A glazed bookcase stands on a solid cherry desk top, 22 mm thick, and this board is its floor. The bookcase's sides are 980 mm apart and 256 deep, with housings across their inner faces, 8 mm deep, from 12 to 20 mm above their feet; a 9 mm back stands in grooves all round, its front face 239 mm behind the sides' front edges, and a 22 mm rail is glued to the floor's front edge. Books weigh up to 250 N, and the bookcase must be fastened to the desk from inside and come off again for moving. The shop needs 40 a year, for rooms with 35 to 60% humidity.

Since the desk top lies under all of it but 21 by 69 mm at each rear corner, where it is notched round the desk's posts, strength is not the issue; keeping the box square and fastened is. I make the floor of cherry, 20 mm thick and 256 deep, with the grain from side to side. It then swells in depth together with the bookcase's sides and the desk top, and the screws aren't forced apart.

The lower 12 mm of each end stop at the side's face. The upper 8 mm go on as a tongue, 7.9 long, that locks into the housing over the full depth. A groove 8 mm deep and 9.2 wide takes the back. Six countersunk holes for 4 x 40 screws, at the middle and 440 mm either side, 40 and 200 mm from the front, let the screws enter the desk top by 20 mm, which leaves 2 below their tips. Drawing them frees the bookcase from the desk.

CAD program (CadQuery, mm):

```python
"""Case bottom. Its tongues lock into housings across the sides. The outer face is at z = 0."""

import cadquery as cq

FIT = 0.1  # play on each side of a glued joint
HOUSING = 8
CASE_W = 1020
CASE_D = 256
CASE_T = 20
CASE_X = CASE_W / 2 - CASE_T
PANEL_Y = 239
PANEL_T = 9
CASE_SCREWS = [(x, y) for x in (-440, 0, 440) for y in (40, 200)]
CASE_SCREW = (4, 40)

LOW = (True, False, False)

tongues = cq.Workplane("XY", origin=(0, 0, CASE_T - HOUSING)).box(
    2 * (CASE_X + HOUSING - FIT), CASE_D, HOUSING, centered=LOW
)
panel_groove = cq.Workplane("XY", origin=(0, PANEL_Y - FIT, CASE_T - HOUSING)).box(
    CASE_W, PANEL_T + 2 * FIT, HOUSING, centered=LOW
)

result = (
    cq.Workplane("XY")
    .box(2 * CASE_X, CASE_D, CASE_T, centered=LOW)
    .union(tongues)
    .cut(panel_groove)
    .copyWorkplane(cq.Workplane("XY", origin=(0, 0, CASE_T)))
    .pushPoints(CASE_SCREWS)
    .cskHole(CASE_SCREW[0] + 0.5, 2 * (CASE_SCREW[0] + 0.1), 90)
)
```
